Gas valves and their control board stand on an instrument's steel deck and need an electrical screen above them, which also carries the plastic top cover and three vent fittings. Valves and leads rise to 75 mm over the deck, within a space 300 mm wide whose sides they clear by 5 mm, and tubes and leads must enter from front and rear. Measured from the left front corner of that space, the cover's screws come down at (30, 112), (270, 112) and (48, 28) mm, on a surface 82 mm above the deck. The vents have M8 threads and stand at (12, 84), (80, 84) and (103, 84) mm on the same surface. The deck has pilots for four screws at (-9, 25), (309, 25), (-9, 107) and (309, 107) mm; these and the cover's are 4.2 mm tapping screws. The load is the cover and the pull of the vent lines. The yearly need is 3,000, one per instrument.

A hat section does all three jobs in one bent sheet: a roof 300 x 132 mm, two legs and two feet turned outward by 15 mm. Front and rear stay open for the tubes and leads.

The material is 1 mm galvanised steel, which screens the board, conducts to the deck through its feet and needs no paint. It is laser-cut and bent four times. The roof's underside is 81 mm above the deck, 6 mm over the highest lead.

Four 4.6 mm holes in the feet take the deck's screws, outside the legs where a driver reaches them straight from above. The roof has three 3.2 mm pilots, in which the cover's screws form their thread, and three 8.2 mm holes for the vents. The cover's screws all lie within 48 mm of a leg, where the thin roof is least easily bent.

The part in CadQuery (millimetres):

```python
"""Shield. x runs right, y back and z up from the instrument's left front corner at bench level; the brief's corner lies on the deck at (30, 366, 398)."""

import cadquery as cq

THIN = 1
CLEAR = 4.6
PILOT = 3.2
GAS_PORT_Y, TALL_PORT_X, SHORT_PORT_X = 450, 42, (110, 133)
DECK_Z = 398
SHIELD_X = (30, 330)
SHIELD_Y = (366, 498)
SHIELD_Z = 480


def inset(span, by):
    return (span[0] + by, span[1] - by)


REAR_COVER_SCREWS = [(60, 478), (300, 478), (78, 394)]
SHIELD_SCREWS = [(x, y) for x in inset(SHIELD_X, -9) for y in inset(SHIELD_Y, 25)]
GAS_PORTS = [(x, GAS_PORT_Y) for x in (TALL_PORT_X, *SHORT_PORT_X)]


def hat(x, y, foot, top, lip, t):
    """A hat section along y: a roof between x, two legs and two feet."""
    left, middle = x[0], (x[0] + x[1]) / 2
    return (
        cq.Workplane("XZ", origin=(0, y[0], 0))
        .moveTo(middle, top)
        .lineTo(left + 2 * t, top)
        .tangentArcPoint((left, top - 2 * t), relative=False)
        .lineTo(left, foot + 2 * t)
        .tangentArcPoint((left - t, foot + t), relative=False)
        .lineTo(left - lip, foot + t)
        .lineTo(left - lip, foot)
        .lineTo(left - t, foot)
        .tangentArcPoint((left + t, foot + 2 * t), relative=False)
        .lineTo(left + t, top - 2 * t)
        .tangentArcPoint((left + 2 * t, top - t), relative=False)
        .lineTo(middle, top - t)
        .close()
        .extrude(-(y[1] - y[0]))
        .mirror("YZ", (middle, 0, 0), union=True)
    )


shield = (
    hat(SHIELD_X, SHIELD_Y, DECK_Z, SHIELD_Z, 15, THIN)
    .faces(">Z")
    .workplane(origin=(0, 0, SHIELD_Z))
    .pushPoints(SHIELD_SCREWS)
    .hole(CLEAR)
    .pushPoints(REAR_COVER_SCREWS)
    .hole(PILOT)
    .pushPoints(GAS_PORTS)
    .hole(8.2)
)

result = shield
```
